- Turns the push of a servo cylinder into the sideways tilt of a rotor's gimbal ring. Two a machine, 200 a year.
- Datum: the tilt axis; x runs along the cylinder's rod, z up.
- The ring's flat underside lies at z -15.9 and is 76 mm wide here (x ±38). Two M8 screws come down through it at x ±24 and reach 13 mm below it.
- The rod end's centre is at x -136, z -122. An M10 screw along the tilt axis's direction holds it, and its line of force runs 9 mm outboard of the crank's face.
- Force: 1,250 N along x, in both directions; the cylinder can peak at twice that.
- Works above wet concrete, in slurry splash.

This is a bracket loaded almost wholly in its own plane, so a single plate does it: 12.7 mm S235, laser-cut, then drilled and tapped in a jig. The thickness leaves room for M8 threads in the top edge, 16 mm deep, and gives the rod end's M10 screw a full thread through the plate.

The plate runs along under the ring, then out and down to the rod. The down leg is 24 mm wide. At its top the moment is 1,250 x 52 mm = 65 Nm, or 53 MPa, and about 107 MPa at the cylinder's peak.

Bending grows towards the ring, so the plate is deepest, 50 mm, under the nearer screw, and thins to 30 mm at the far one. The seat spreads past both screws, which limits their pull to about 2 kN. Inside corners are rounded by 12 to 20 mm, and the crank is powder coated.

The part in CadQuery (millimetres):

```python
"""Tilt crank. Reaches from under the ring out and down to the side-tilt cylinder's rod; it is deepest under the nearer screw."""

import cadquery as cq

PLATE = 12.7
COARSE = {3: 0.5, 4: 0.7, 5: 0.8, 6: 1, 8: 1.25, 10: 1.5, 12: 1.75}
PIVOT_Z = 265
RING_T = 31.75
RING_END = 38
EYE_REACH = 85
SIDE_X, SIDE_Z, PUSH_ROD_L = 10, 143, 61  # trunnion of the side-tilt cylinder
CRANK_X, CRANK_SCREWS = SIDE_X - EYE_REACH - PUSH_ROD_L, 48
SIDES = (-1, 1)


def blind_tap(at, d, depth):
    """The cutter for a blind tapped hole that runs down from a point."""
    drill = round(d - COARSE[d] + 0.01, 1)
    drill_depth = depth + 3 * COARSE[d]
    return (
        cq.Workplane("XZ", origin=at)
        .polyline([(0, 0), (d / 2, 0), (d / 2, -depth), (drill / 2, -depth),
                   (drill / 2, -drill_depth), (0, -drill_depth - 0.3 * drill)])
        .close()
        .revolve(360, (0, 0), (0, 1))
    )


top, low = -RING_T / 2, SIDE_Z - PIVOT_Z - 13

# corners (x, z, radius)
corners = [
    (RING_END, top, 0),
    (-RING_END - 15, top, 20),
    (CRANK_X - 12, top - 32, 12),
    (CRANK_X - 12, low, 11),
    (CRANK_X + 12, low, 11),
    (CRANK_X + 13, top - 54, 12),
    (-CRANK_SCREWS / 2 + 6, top - 50, 20),
    (CRANK_SCREWS / 2 - 6, top - 30, 20),
    (RING_END, top - 30, 6),
]

crank = cq.Workplane("XZ").polyline([(x, z) for x, z, _ in corners]).close().extrude(-PLATE)
for x, z, r in corners:
    if r:
        crank = crank.edges("|Y").edges(cq.selectors.NearestToPointSelector((x, PLATE / 2, z))).fillet(r)

crank = crank.cut(cq.Workplane("XZ").center(CRANK_X, SIDE_Z - PIVOT_Z).circle(10 / 2).extrude(-PLATE))
for s in SIDES:
    crank = crank.cut(blind_tap((s * CRANK_SCREWS / 2, PLATE / 2, top), 8, 16))

result = crank
```
